This is one short side of the rectangular top frame of a bench stand, 330 mm long over its corners, and 20 are needed a year. At each end it meets, at right angles, a long side made of 25 x 25 mm square tube, with outer and top faces flush, and a 25 mm square leg stands under each corner. An aluminium cross member lies on top, held by two M5 screws driven from above into threaded inserts (body 7 mm, 90° head 8 mm, grip 0.5 to 2 mm) that must lie flush, 60 mm either side of mid-length and 0.5 mm outboard of the centreline; it brings up to 70 N of weight and 200 N sideways, in a room with splashes.

The neighbours are 25 mm square tube, so the same section gives flush faces and simple welds. I take S235 with a 1.5 mm wall, which is inside the inserts' grip range. With 200 N sideways at the middle of the 305 mm between corner centres, the moment is 15 N·m. On a section modulus of about 990 mm³ that is 15 MPa, far below yield.

Both ends are sawn at 45°. The outer side is 330 mm long and the inner 280, and no open tube end is left for water to enter.

The two insert holes are 7.05 mm, through the top wall only, and countersunk to 8 mm so that the cross member lies flat. They are drilled in a jig after welding, because weld shrinkage would move them. The corner welds are ground flush on top, as the cross member is 396 mm long and would otherwise rest on their beads. Clear lacquer keeps off rust.

The part in FreeCAD (millimetres):

```python
"""Short tube."""

import FreeCAD as App
import Part
from FreeCAD import Vector

STAND_W = 504
STAND_D = 330
SQUARE, SQUARE_R = 25, 2.5
SQUARE_WALL = 1.5
LEG_X = (STAND_W - SQUARE) / 2
STAND_SCREW_PITCH = 120
RIVET_NUT_HEAD_D = 8
RIVET_NUT_HOLE = 7.05
CELL = 20
RAIL_L = 500
CROSS_X = (RAIL_L - CELL) / 2
BOTH = (-1, 1)


def rounded_bar(length, side, radius):
    """Along x, centred on the origin."""
    bar = Part.makeBox(length, side, side, Vector(-length / 2, -side / 2, -side / 2))
    return bar.makeFillet(radius, [e for e in bar.Edges if e.Length > side + 1])


def mitred_tube(length):
    """Along x, with its long side toward -y."""
    stock = length + SQUARE
    outer = rounded_bar(stock, SQUARE, SQUARE_R)
    inner = rounded_bar(stock, SQUARE - 2 * SQUARE_WALL, SQUARE_R - SQUARE_WALL)
    # 45 degree mitres that cross the tube's axis at x = +-middle
    middle = (length - SQUARE) / 2
    points = [
        Vector(-middle - SQUARE, -SQUARE, -SQUARE),
        Vector(middle + SQUARE, -SQUARE, -SQUARE),
        Vector(middle - SQUARE, SQUARE, -SQUARE),
        Vector(-middle + SQUARE, SQUARE, -SQUARE),
    ]
    mitres = Part.Face(Part.makePolygon(points + points[:1])).extrude(Vector(0, 0, 2 * SQUARE))
    return outer.cut(inner).common(mitres)


STAND_HOLES = [(s * STAND_SCREW_PITCH / 2, LEG_X - CROSS_X) for s in BOTH]

tube = mitred_tube(STAND_D)
for x, y in STAND_HOLES:  # for the rivet nuts
    tube = tube.cut(Part.makeCylinder(RIVET_NUT_HOLE / 2, SQUARE, Vector(x, y, 0)))
    # 90 degree countersink, carried 1 mm above the tube
    sink = RIVET_NUT_HEAD_D / 2
    tube = tube.cut(Part.makeCone(0, sink + 1, sink + 1, Vector(x, y, SQUARE / 2 - sink)))

result = tube
Part.show(result)
```
